- Closes the connector box at the back of a robot's base and carries every socket for power, signals and air.
- Datum: centre of the box's window, x across, y up. The window is 150 × 102 mm in a face 192 to 200 mm wide and 150 mm high, with M4 threads at x = 0, ±84 and y = 0, ±63, none in the centre. A soft gasket lies between.
- Power socket at (−40, −22): body 52.4 mm, four M4 screws on a 49.2 mm square.
- Encoder socket at (40, −22): body 41.3 mm, M3 on 39.7 mm.
- User socket at (−8, 32): body 19 mm, M3 on 23 mm.
- Two M12 air unions at (−40, 32) and (−62, 32).
- Battery, 44 × 32 mm with corners of 4 mm radius, at (44, 31), withdrawn from outside on a lid with two M3 screws 55 mm apart.
- Plugs are pulled by hand, up to 150 N. Dusty room, damp wiping.
- 400 needed yearly.

Everything here is a hole in a flat sheet, so the plate is laser cut from S235, tapped and zinc plated. It measures 184 × 140 mm and overlaps the window by 17 mm at the sides and 19 mm above and below, which gives the gasket its land.

Thickness follows from the threads. The sockets are screwed on from outside, and tapped holes save twelve nuts behind them. At 4.76 mm the sheet gives M4 6.8 pitches and M3 9.5, so it takes the screws itself.

The socket holes are 1 mm larger than the bodies, and the union holes 12.6 mm, so the screws and nuts set the position. A hatch of 46 × 34 mm passes the battery with 1 mm all round. Eight screws round the edge press the gasket at the corners and the middle of each side.

The model, in build123d:

```python
"""Connector plate."""

from build123d import *

THREAD = {2.5: (0.45, 2.05, 2.9, 4.5, 2), 3: (0.5, 2.5, 3.4, 5.5, 2.5), 4: (0.7, 3.3, 4.5, 7, 3), 5: (0.8, 4.2, 5.5, 8.5, 4), 6: (1, 5, 6.6, 10, 5), 8: (1.25, 6.8, 9, 13, 6), 10: (1.5, 8.5, 11, 16, 8)}
COVER_M = 4
PLATE = (184, 140)
PLATE_T = 4.76
PLATE_SCREWS = [(u, v) for u in (-84, 0, 84) for v in (-63, 0, 63) if u or v]
CONNECTORS = {"Power connector": ((-40, -22), 57.2, 52.4, 63.5, 49.2, 4), "Encoder connector": ((40, -22), 44.5, 41.3, 50.8, 39.7, 3), "User connector": ((-8, 32), 22.2, 19, 30.2, 23, 3)}
AIR_PORTS = ((-40, 32), (-62, 32))
AIR_THREAD = 12
BATTERY_AT = (44, 31)
BATTERY = (44, 32, 18)
LID_PITCH = 55


def rods(points, dia, z0, z1, plane=Plane.XY, mode=Mode.SUBTRACT):
    """Plain holes, or pins, between two heights."""
    with Locations(plane), Locations(*[(x, y, (z0 + z1) / 2) for x, y in points]):
        Cylinder(dia / 2, abs(z1 - z0), mode=mode)


def square(at, pitch):
    return [(at[0] + u * pitch / 2, at[1] + v * pitch / 2) for u in (-1, 1) for v in (-1, 1)]


def pair(pitch, at=(0, 0)):
    return [(at[0] + u * pitch / 2, at[1]) for u in (-1, 1)]


def connector_screws(m):
    return [p for at, *_, pitch, size in CONNECTORS.values() if size == m for p in square(at, pitch)]


def holed(size, corner, holes, window=None, at=(0, 0)):
    """A rounded rectangle with groups of round holes, and a window of (width, height, corner) at that place."""
    with BuildSketch() as outline:
        RectangleRounded(*size, corner)
        for points, dia in holes:
            with Locations(*points):
                Circle(dia / 2, mode=Mode.SUBTRACT)
        if window:
            with Locations(at):
                RectangleRounded(*window, mode=Mode.SUBTRACT)
    return outline.sketch


HATCH = (BATTERY[0] + 2, BATTERY[1] + 2, 4)


def plate_outline():
    return holed(PLATE, 5, [(PLATE_SCREWS, THREAD[COVER_M][2]), (AIR_PORTS, AIR_THREAD + 0.6), *(([at], rear + 1) for at, _, rear, *_ in CONNECTORS.values())], HATCH, BATTERY_AT)


PLATE_THREADS = {4: connector_screws(4), 3: connector_screws(3) + pair(LID_PITCH, BATTERY_AT)}

outline = plate_outline()
with BuildPart() as plate:
    extrude(outline, PLATE_T)
    for m, points in PLATE_THREADS.items():
        rods(points, m, -1, PLATE_T + 1)

result = plate.part
```
